- Turned by finger and thumb, it clamps the leaves of a pocket feeler gauge. Oily fingers give about 20 N each; 0.3 N m is needed.
- Datum: the front plate's outer face, on the pivot axis, heights upward.
- The stud has M4 x 0.5 thread, full from 0.96 to 5.02 mm, less a 0.3 mm tip chamfer. Below lies thread run-out down to 0.46 mm, then a cone widening from 3.63 mm to 4.6 mm diameter at -0.38 mm. Neither may touch.
- The plate is stainless, 12.7 mm wide, with a 4.8 mm hole. A finger notch in one long edge starts 9.2 mm from the axis, measured along the plate, and must stay uncovered.
- Behind the leaves, the stud's 9 mm head takes the clamp force, 380 N.
- The stud's end must not snag a pocket.
- Room: 18 mm across, 8.3 mm high.
- It comes off to change leaves. Oil and sweat; 20,000 a year.

Finger force sets the diameter: at 16 mm, 0.3 N m takes 300 / 16 = 19 N a side. Measured along the plate, the rim then stops 1.2 mm short of the finger notch. Eighty knurl grooves, 0.2 mm deep, give grip.

A 9 mm boss presses opposite the stud's head. It flares at 45 degrees and lifts the rim 2.5 mm off the plate, so fingers turn the nut without rubbing there.

The hole is blind, which covers the stud's end. Its 6 mm mouth, 1 mm deep, clears the cone and, by only 0.04 mm, the run-out. Thread follows to 5.8 mm, beyond the stud's tip, and the drilled hole goes to 6.6 mm to give the tap room, finished flat because a drill's point would break through the top. A 0.8 mm floor makes the nut 7.4 mm high. The top is crowned by 0.3 mm and the rim chamfered for the pocket.

Free-cutting steel suits turning, knurling and tapping from bar. The nut is blackened, and needs a film of oil against rust.

CAD program (FreeCAD, mm):

```python
"""Lock nut."""

import math

import FreeCAD as App
import Part
from FreeCAD import Vector

THREAD_D = 4  # M4 x 0.5, ISO 261 fine
PITCH = 0.5
NUT_D = 16
NUT_H = 7.4
NUT_CROWN = 0.3
NUT_CHAMFER = 0.3
BOSS_D = 9  # bears on the front plate, opposite the stud's head
BOSS_H = 2.5
MOUTH_D = 6  # countersink that clears the stud's cone and the run-out of its thread
TAP_DEPTH = 5.8
TAP_DRILL = THREAD_D - PITCH
DRILL_DEPTH = 6.6
KNURL_TEETH = 80
KNURL_DEPTH = 0.2

rim_r, rim_top = NUT_D / 2, NUT_H - NUT_CROWN
crown_edge = rim_r - NUT_CHAMFER
crown_r = (crown_edge**2 + NUT_CROWN**2) / (2 * NUT_CROWN)
crown_mid = Vector(
    crown_edge / 2, 0, NUT_H - crown_r + math.sqrt(crown_r**2 - (crown_edge / 2) ** 2)
)

points = [
    Vector(0, 0, NUT_H),
    Vector(0, 0, DRILL_DEPTH),
    Vector(TAP_DRILL / 2, 0, DRILL_DEPTH),
    Vector(TAP_DRILL / 2, 0, TAP_DEPTH),
    Vector(THREAD_D / 2, 0, TAP_DEPTH),
    Vector(THREAD_D / 2, 0, (MOUTH_D - THREAD_D) / 2),
    Vector(MOUTH_D / 2, 0, 0),
    Vector(BOSS_D / 2, 0, 0),
    Vector(BOSS_D / 2 + BOSS_H, 0, BOSS_H),
    Vector(rim_r - NUT_CHAMFER, 0, BOSS_H),
    Vector(rim_r, 0, BOSS_H + NUT_CHAMFER),
    Vector(rim_r, 0, rim_top - NUT_CHAMFER),
    Vector(crown_edge, 0, rim_top),
]
crown = Part.Arc(points[-1], crown_mid, points[0]).toShape()
profile = Part.Wire(Part.makePolygon(points).Edges + [crown])
nut = Part.Face(profile).revolve(Vector(0, 0, 0), Vector(0, 0, 1), 360)

groove = Part.Face(
    Part.makePolygon(
        [
            Vector(rim_r + KNURL_DEPTH, 0, 0),
            Vector(rim_r, KNURL_DEPTH, 0),
            Vector(rim_r - KNURL_DEPTH, 0, 0),
            Vector(rim_r, -KNURL_DEPTH, 0),
            Vector(rim_r + KNURL_DEPTH, 0, 0),
        ]
    )
).extrude(Vector(0, 0, NUT_H))
knurl = [
    groove.rotated(Vector(0, 0, 0), Vector(0, 0, 1), i * 360 / KNURL_TEETH)
    for i in range(KNURL_TEETH)
]
nut = nut.cut(knurl)

result = nut
Part.show(result)
```
